The canopy of a spraying aircraft is a thin plastic shell that meets a lower shell at a level seam. It needs fixing points inside its rim, each taking one M3 screw from below.

Datum: the canopy's outer face at the seam, x outward, z up.

- Canopy: ASA, 2 mm thick, flat here, leaning inward by 3 degrees as it rises. Its lower edge is at z = 0.5, as foam tape fills a seam of 1 mm. Nothing may show outside.
- Lower shell: the same wall, leaning inward by 3 degrees as it falls. It has a level ledge with its upper face at z = -13, about 17 mm wide, with a screw hole at x = -9 and a fillet of radius 1.5 mm where it meets the wall.
- The point should guide the canopy sideways into the lower shell as it is put on.
- Pull on each: under 5 N from the canopy at 3 g, plus the tightening of an M3 screw that is undone at every service.
- Damp, with some chemical mist.
- 1,600 a year, four to an aircraft.

Nothing may show outside, so the lug is glued to the canopy's inner face. I make it of ASA like the shell: the same adhesive wets both, and they expand alike.

It is a block 14 mm wide and 25 mm tall, from the ledge at z = -13 up to z = 12. Its upper outer face leans by 3 degrees with the wall and gives about 14 x 11.5 = 160 mm² of glue, plenty for 5 N. The screw's tightening clamps the foot to the ledge and stays out of the glue, provided that the foot sits flat.

Below the seam the outer face runs inward to x = -3.5, and a 1 mm chamfer takes it on to x = -4.5 at the foot. The lower wall's inner face is at -2.0 at its rim, so the foot enters with 2.5 mm to spare and then finds its place as it goes down. Just above the chamfer 0.9 mm is left to the wall. The chamfer is there for the fillet, which reaches in to x = -4.1: a sharp edge at x = -3.5 would run about 0.13 mm into it, so the foot would not sit flat and the screw would lever at the glue. With the chamfer, the foot's flat ends 0.4 mm short of the fillet and lies on the ledge.

A 4 mm hole at x = -9 runs right through for a brass M3 insert at the foot, since threads in ASA would wear out. The profile is milled from plate; with no undercuts, it needs only one simple contour and a drilled hole.

The model, in build123d:

```python
"""Canopy lug."""

import math
from build123d import *

M3 = 3
SHELL_WALL, SHELL_DRAFT = 2, 3
NOTCH_TOP = -15
LUG_W, LUG_REACH, LUG_TOP, LUG_SCREW_IN = 14, 15, 12, 9
FOOT_CHAMFER = 1  # clears the fillet between the lower shell's ledge and wall
FLIP = Rot(180, 0, 0)


def tan(a):
    return math.tan(math.radians(a))


def bores(places, d, depth):
    """Cylinders that start at each place and go in against its z."""
    return [place * Solid.make_cylinder(d / 2, depth, Plane.XY.offset(-depth)) for place in places]


LUG_HOLE, LUG_H = Pos(-LUG_SCREW_IN, 0, NOTCH_TOP + SHELL_WALL) * FLIP, LUG_TOP - NOTCH_TOP - SHELL_WALL

# Glued into the canopy; its lower end finds the lower shell and takes the screw
foot = LUG_HOLE.position.Z
with BuildPart() as lug:
    with BuildSketch(Plane.XZ):
        Polygon((-LUG_REACH, foot), (-SHELL_WALL - 1.5 - FOOT_CHAMFER, foot), (-SHELL_WALL - 1.5, foot + FOOT_CHAMFER), (-SHELL_WALL, 0), (-SHELL_WALL - LUG_TOP * tan(SHELL_DRAFT), LUG_TOP), (-LUG_REACH, LUG_TOP), align=None)
    extrude(amount=LUG_W / 2, both=True)
    add(bores([LUG_HOLE], M3 + 1, LUG_H), mode=Mode.SUBTRACT)

result = lug.part
```
